Every leg of our underwater camera stand ends in two parallel tubes, 60 mm apart. Design the end piece for one tube. It closes the tube, touches the ground directly when the pivoting shoe is folded away, and rubs on that shoe to hold it at an angle.

The aluminium tube is 22 mm outside with a 1.5 mm wall, and enters 34 mm. Measured down from the mouth, an M6 pivot bolt crosses at 22 mm and a 4 mm stop pin at 13 mm. Both lie along the line between the tubes. Inside the tube an acetal plug, 18.8 mm across and 8 to 30 mm below the mouth, keeps the tightened bolt from crushing it; the plug has its own drain hole. The shoe is of acetal, 32 mm wide, and fills the gap between the two end pieces; outside, an 18 mm washer bears on each.

Legs lean at any angle up to about 50°. One foot may carry 250 N on rock. The tube must drain. Volume: 70 a year.

Ground contact at any lean asks for a round end, so this is a turned part: a 32 mm cylinder closed by a 16 mm radius hemisphere, 42 mm long in all. Acetal takes knocks on rock and does not corrode the tube. On the acetal shoe it wears faster than on metal and may squeak, which matters little in a joint that is only turned by hand.

With tubes 60 mm apart and a 32 mm shoe between them, the piece can be 28 mm wide. Two milled flats give that width. The inner one is the friction face, and the outer one seats the washer. Beside the 22.2 mm bore they leave 2.9 mm.

The bore is 34 mm deep, and the tube stands on its floor, 8 mm thick at the middle. At 250 N the tube's end presses with 250 / 97 mm² = 2.6 MPa if the leg is upright. At a lean of 50° the rock bears under one side of the tube's rim, through 3.5 mm of acetal. Spread over about 9 mm of the 1.5 mm rim, 250 N press with 19 MPa, well below acetal's yield of about 65 MPa. A 3 mm hole through the floor drains it.

Cross holes of 6.2 and 4.1 mm take bolt and pin.

The part in FreeCAD (millimetres):

```python
"""Foot socket."""

import FreeCAD as App
import Part
from FreeCAD import Vector

TUBE_SEAT = 22.2
FOOT_D, FOOT_H, FOOT_FLATS, FOOT_SOCKET, FOOT_PIN, FOOT_HOLE = 32, 42, 28, 34, 22, 6.2
SHOE_PIN_AT = 9
SHOE_PIN_HOLE = 4.1
VENT = 3
UP = Vector(0, 0, 1)
AWAY = Vector(0, 1, 0)


def drill(shape, point, way, d, depth):
    """Cut a hole with its mouth at point; way points out of the hole."""
    return shape.cut(Part.makeCylinder(d / 2, depth, point, way * -1))


def lead_in(shape, d, size=0.5):
    cone = Part.makeCone(d / 2 - 0.1, d / 2 + size, size + 0.1, Vector(0, 0, -size - 0.1))
    return shape.cut(cone)


straight = FOOT_H - FOOT_D / 2
foot = Part.makeCylinder(FOOT_D / 2, straight, Vector(0, 0, -straight))
dome = Part.makeSphere(FOOT_D / 2, Vector(0, 0, -straight), UP, -90, 0, 360)
foot = foot.fuse(dome).removeSplitter()
flats = Part.makeBox(
    2 * FOOT_D, FOOT_FLATS, 3 * FOOT_H, Vector(-FOOT_D, -FOOT_FLATS / 2, -1.5 * FOOT_H)
)
foot = foot.common(flats)
foot = drill(foot, Vector(0, 0, 0), UP, TUBE_SEAT, FOOT_SOCKET)
foot = lead_in(foot, TUBE_SEAT)
foot = drill(foot, Vector(0, 0, 0), UP, VENT, FOOT_H + 1)  # drain
foot = drill(foot, Vector(0, FOOT_FLATS / 2, -FOOT_PIN), AWAY, FOOT_HOLE, FOOT_FLATS)
foot = drill(foot, Vector(0, FOOT_FLATS / 2, SHOE_PIN_AT - FOOT_PIN), AWAY, SHOE_PIN_HOLE, FOOT_FLATS)

result = foot.removeSplitter()
Part.show(result)
```
